- Closes the underside of a robot arm's hollow foot, so that the wires inside do not lie on the counter plate.
- The foot has a round recess, Ø94 and 4 mm deep, with three M3 threads in its floor on an 85 mm circle, 120° apart.
- M3 button heads are 1.65 mm high. Nothing may stand below the foot's underside, which is bolted down flat.
- It carries no load but the wires, and is taken off for service.
- Some damp from the counter. 1,500 a year.

The depth of the recess settles the thickness. With 2 mm of plate, 2 mm are left for heads 1.65 mm high, so they stay 0.35 mm clear of the counter. A 2.5 mm plate would leave 1.5 mm, and the arm would stand on three screw heads.

The plate is a plain disc, laser cut from 5052 sheet and tumbled. That alloy bears damp without paint, and nobody sees this side.

At Ø93.4 it has 0.3 mm of room all round. The 3.4 mm holes let it shift only 0.2 mm on its screws, so it never jams in the recess and drops out by hand.

The part in build123d (millimetres):

```python
"""Base floor."""

from math import cos, radians, sin
from build123d import *

def polar(radius, angle, z=0):
    return Vector(radius * cos(radians(angle)), radius * sin(radians(angle)), z)


CLEAR = {2: 2.2, 2.5: 2.7, 3: 3.4, 4: 4.5, 5: 5.5, 6: 6.6}
FLIP = Rot(180, 0, 0)
FLOOR_D = 94
FLOOR_T = 2
FLOOR_PCD = 85
FLOOR_POSTS = (60, 180, 300)


def on_circle(pcd, angles, z=0, down=False):
    """Places on a bolt circle; a hole or screw there points to -z, or to +z from a face that looks down."""
    return [Pos(polar(pcd / 2, a, z)) * (FLIP if down else Location()) for a in angles]


with BuildPart() as floor:
    with BuildSketch():
        Circle(FLOOR_D / 2 - 0.3)
        with Locations(*on_circle(FLOOR_PCD, FLOOR_POSTS)):
            Circle(CLEAR[3] / 2, mode=Mode.SUBTRACT)
    extrude(amount=FLOOR_T)

result = floor.part
```
